- Air piston that drives the plunger rod of a needle-free injector.
- The cylinder's bore is 50 mm, with 44 mm between its end stops. The stroke must be 30 mm, set by those stops, and takes 0.2 s.
- Air: 5 bar from the rear, 6 bar in a fault (1,178 N).
- Front: a 6 mm rod with a shoulder and an M4 thread that reaches 7 mm in. A return spring, 30 to 34.5 mm across, presses round it with up to 90 N.
- It carries a 45 × 2.5 mm O-ring, and a flexible magnet ring, 49 × 43 × 4 mm, that a sensor reads through the cylinder's wall.
- No air may leak along the rod's thread.
- 120 a year.

The stops and the stroke leave 44 - 30 = 14 mm for the piston's thickness. Seal, magnet and thread all have to fit in that.

It is turned from aluminium 6061-T6, which is light for the quick stroke and lets the sensor see the magnet, then anodised. The outside is 49.92 mm, a gap of 0.04 mm all round. The magnet's groove is near the front, 4 mm wide. The O-ring's is behind it, 3.3 mm wide and 45.7 mm across at its root, which squeezes the ring by about 14%.

The M4 hole is blind and stops 3.5 mm short of the rear face, so air can't reach the thread. The push goes through the rod's shoulder: 1,178 N on 15.7 mm² is 75 MPa, well within the alloy's strength. The edges are chamfered by 0.5 mm.

CAD program (CadQuery, mm):

```python
"""Piston."""

import cadquery as cq

BORE_D = 50
PISTON_T = 14
PISTON_GROOVE = (21.5, 4, 4)


def groove(r, root, middle, width):
    return [(r, middle - width / 2), (root, middle - width / 2), (root, middle + width / 2), (r, middle + width / 2)]


r = BORE_D / 2 - 0.04
result = (
    cq.Workplane("XZ")
    .polyline([(2, 0), (r - 0.5, 0), (r, 0.5), *groove(r, *PISTON_GROOVE), *groove(r, 22.85, 9.5, 3.3), (r, PISTON_T - 0.5), (r - 0.5, PISTON_T),
               (0, PISTON_T), (0, 10.5), (1.65, 10.5), (1.65, 8.5), (2, 8.5)])
    .close()
    .revolve(360, (0, 0, 0), (0, 1, 0))
)
```
